The lowest part of a snow plough blade scrapes paving and must neither gouge it nor shatter in frost. It is clamped between a 1,000 mm wide steel board behind and a 36 mm high steel strip in front. Eight M8 bolts at 139 mm pitch, centred on the width, run along the strip's middle line. The board ends 24 mm below the bolts, and the ground is about 62 mm below them, measured along the board. The blade pushes with up to 1,500 N. Temperatures run from -25 to 40 °C. It wears out, so the owner must be able to replace it; 200 a year plus spares.

HDPE slides on paving and stays tough at -25 °C. Rubber this thin would fold under the blade. An 8 mm strip, 80 mm high, reaches 38 mm below the steel board. At 1,500 N its root sees 1,500 × 38 / (996 × 8² / 6) = 5.4 MPa, which the plastic stands.

Shrinkage decides the holes. HDPE moves by about 0.15 mm per metre and kelvin, so from 20 to -25 °C the outermost bolts, 486 mm from the middle, see 3.3 mm. The two middle bolts have round 9 mm holes and place the strip. The other six have slots 9 mm high and 17 mm long, which allow about 4 mm each way.

It is sawn from stock wear strip to 996 mm, 2 mm short of the board at each end, and then drilled and slotted on a mill.

The model, in build123d:

```python
"""Wear edge. Black polyethylene, which slides on paving and stays tough in frost: 1,500 N bends its free 38 mm back by about 1, at 5.4 MPa.
The two middle bolts place it; the others stand in slots, so that it can shrink along the steel in the cold"""

from build123d import *

BLADE_W = 1000
EDGE_L = BLADE_W - 4
EDGE_T = 8
EDGE_W = 80
STRIP_W = 36
EDGE_BOLTS = 8
EDGE_PITCH = 139
EDGE_SLOT = 8  # the travel of the wear edge's outer bolts in their slots
CLEAR = {3: 3.2, 4: 4.5, 6: 6.6, 8: 9, 10: 11}  # ISO 273 clearance holes
EDGE_XS = [(k - (EDGE_BOLTS - 1) / 2) * EDGE_PITCH for k in range(EDGE_BOLTS)]
EDGE_SLOT_XS = [x for x in EDGE_XS if abs(x) > EDGE_PITCH]


def edge_strip(length, width, thick):
    with BuildPart() as strip:
        with BuildSketch():
            with Locations((0, STRIP_W / 2)):
                Rectangle(length, width, align=(Align.CENTER, Align.MAX))
            with Locations(*[(x, 0) for x in EDGE_XS]):
                Circle(CLEAR[8] / 2, mode=Mode.SUBTRACT)
        extrude(amount=thick)
    return strip.part


with BuildPart() as edge:
    add(edge_strip(EDGE_L, EDGE_W, EDGE_T))
    with BuildSketch():
        with Locations(*[(x, 0) for x in EDGE_SLOT_XS]):
            SlotCenterToCenter(EDGE_SLOT, CLEAR[8])
    extrude(amount=EDGE_T, mode=Mode.SUBTRACT)

result = edge.part
```
